This is the first bone of a prosthetic little finger, from the knuckle to the middle joint; 100 are needed a year. With the knuckle's axis as datum, the middle joint's axis is parallel to it, 37 mm further out and 1.9 mm toward the finger's back. At the knuckle the bone enters a fork 6.8 mm wide, and shares a 3 mm square axle with a worm wheel 13.25 mm across and 3.3 mm thick. At the middle joint it holds two bushes of 4.5 mm for the next bone, whose tongue is 6.7 mm wide and carries a worm wheel 9.25 mm across and 3.3 mm thick. It also houses that joint's gearmotor, 8 × 24 mm, and a worm 6.6 mm long, on a line 6.75 mm above the middle axis. The knuckle's clutch limits its torque to 3.6 N m. Bone and motor must stay within 12 mm of width, and between 5 mm below and 15 mm above the datum.

The length is set by what lies in line: the motor fills the bone from just past the knuckle's shoulder to the wall before the worm. So the bone is itself the motor's tube, 10 mm wide with a round back, bored 8.2 mm, which leaves walls of 0.9 mm.

The knuckle end is a tongue 6.7 mm wide with a 3.4 mm slot for the wheel, so two cheeks of 1.65 mm take the torque from the square. At 3.6 N m they bear about 360 MPa at the square's corners. That is too much for 6061, but not for 7075-T6, from which the bone is milled; only the square, for its sharp corners, is broached or wire-cut.

The outer end is a fork with a 6.8 mm slot and cheeks of 1.6 mm. The worm lies in a window 9.4 mm long, between end walls of 1.5 mm. The rear wall is threaded M6 × 0.5 for the worm's bearing; the front one has a 3.5 mm seat. A side slot lets out the motor's leads.

CAD program (CadQuery, mm):

```python
"""Little bone 1. X runs out along the finger and Z toward its back; the origin lies 2 mm above the knuckle's axis."""

import cadquery as cq

MODULE = 0.5
SHIFT = 0.25
WORM_D = 5.25
REAR_THREAD = 6
MOTOR_PLAY = 0.2
FINGER_TEETH, ROOT_TEETH = 16, 24
CENTRES = {z: (z * MODULE + WORM_D) / 2 + SHIFT * MODULE for z in (FINGER_TEETH, ROOT_TEETH)}
WORM_Z = CENTRES[FINGER_TEETH]
KNUCKLE_DROP = CENTRES[ROOT_TEETH] - WORM_Z
WHEEL_SLOT = 3.4
WINDOW, WALL_END, WINDOW_R = 4.7, 6.2, 1.25  # from the window's middle to the inside and the outside of its end walls
FORK_W, FORK_SLOT, CHEEK, FORK_TOP, FORK_BROW, FORK_CHIN = 10, 6.8, 3.8, 10.25, 9.4, 4.2
TONGUE_W, TONGUE_R, SHOULDER = 6.7, 3.4, 6.5
AXLE = 3
SQUARE_GRIP = 0.02
BUSH_D = 4.5
GUIDE_D = 3.5
FIRST, RISE, MOTOR = 37, -0.1, 8

r, s, end, drop = max(MOTOR + 2, FORK_W) / 2, SHOULDER, FIRST, KNUCKLE_DROP
worm_z = RISE + WORM_Z
bottom, top = worm_z - r, worm_z + r

# Side view: corners (x, z) or (x, z, radius)
side = [
    (0, -TONGUE_R - drop),
    (s + 2.5, -TONGUE_R, 4),
    (s + 13, bottom, 6),
    (end - WALL_END, bottom, 2),
    (end - 2.5, RISE - CHEEK, 3.5),
    (end + 2.5, RISE - CHEEK, 3.5),
    (end + WALL_END, RISE + 1.5, 2),
    (end + WALL_END, RISE + FORK_BROW, 0.5),
    (end + 3, RISE + FORK_TOP, 2),
    (end - 3, RISE + FORK_TOP, 2),
    (end - 8, top + 1),  # above the back, which the arch rounds off
    (s, top + 1),
    (s, TONGUE_R),
    (0, TONGUE_R - drop),
]
outline = cq.Sketch().polygon([c[:2] for c in side + side[:1]])
for x, z, *radius in side:
    if radius:
        corner = cq.selectors.NearestToPointSelector((x, z, 0))
        outline = outline.vertices(corner).fillet(radius[0]).reset()

# A bone's section: straight flanks under a round back
arch = (
    cq.Workplane("YZ", origin=(-5, 0, 0))
    .moveTo(-r, -8)
    .lineTo(r, -8)
    .lineTo(r, top - r)
    .threePointArc((0, top), (-r, top - r))
    .close()
    .extrude(end + 15)
)
knuckle = cq.Workplane("XZ", origin=(0, 0, -drop)).circle(TONGUE_R).extrude(2 * r, both=True)
bone = cq.Workplane("XZ").placeSketch(outline).extrude(2 * r, both=True).union(knuckle).intersect(arch)

# The tongue, thinned on both sides
flanks = (
    cq.Workplane("XY", origin=(s - 10, 0, -8))
    .pushPoints([(0, -TONGUE_W / 2 - 5), (0, TONGUE_W / 2 + 5)])
    .rect(20, 10)
    .extrude(14)
)
bone = bone.cut(flanks)

# The slot for the wheel and the square for the axle
reach = (ROOT_TEETH + 2) * MODULE / 2 + WHEEL_SLOT / 2 + 0.1
wheel_slot = (
    cq.Workplane("XY", origin=(0, 0, -8))
    .moveTo((reach - 8) / 2, 0)
    .rect(reach + 8, WHEEL_SLOT)
    .extrude(8 + TONGUE_R + 0.1)
    .edges("|Z and >X")
    .fillet(WHEEL_SLOT / 2 - 0.05)
)
square = (
    cq.Workplane("XZ", origin=(0, 0, -drop))
    .rect(AXLE - SQUARE_GRIP, AXLE - SQUARE_GRIP)
    .extrude(10, both=True)
)
bone = bone.cut(wheel_slot).cut(square)

# The fork: worm window, wheel slot and bushes
worm_window = (
    cq.Workplane("XY", origin=(end, 0, RISE - 10))
    .rect(2 * WINDOW, FORK_SLOT)
    .extrude(30)
    .edges("|Z")
    .fillet(WINDOW_R)
)
fork_slot = (
    cq.Workplane("XY", origin=(end, 0, RISE - 10))
    .moveTo(4, 0)
    .rect(8, FORK_SLOT)
    .extrude(10 + FORK_CHIN)
)
bushes = cq.Workplane("XZ", origin=(end, 0, RISE)).circle(BUSH_D / 2).extrude(10, both=True)
bone = bone.cut(worm_window).cut(fork_slot).cut(bushes)

# Motor bore, thread for the rear bush and guide seat
motor_bore = (
    cq.Workplane("YZ", origin=(end - WALL_END, 0, worm_z))
    .circle((MOTOR + MOTOR_PLAY) / 2)
    .extrude(-end)
)
rear_thread = cq.Workplane("YZ", origin=(end, 0, worm_z)).circle(REAR_THREAD / 2).extrude(-WALL_END)
guide_seat = cq.Workplane("YZ", origin=(end, 0, worm_z)).circle(GUIDE_D / 2).extrude(WALL_END + 5)
bone = bone.cut(motor_bore).cut(rear_thread).cut(guide_seat)

# for the motor's leads
leads = (
    cq.Workplane("XZ", origin=(s - 0.25, 0, top - r))
    .rect(5.5, 2.6)
    .extrude(10)
    .edges("|Y")
    .fillet(WINDOW_R)
)
bone = bone.cut(leads)

result = bone
```
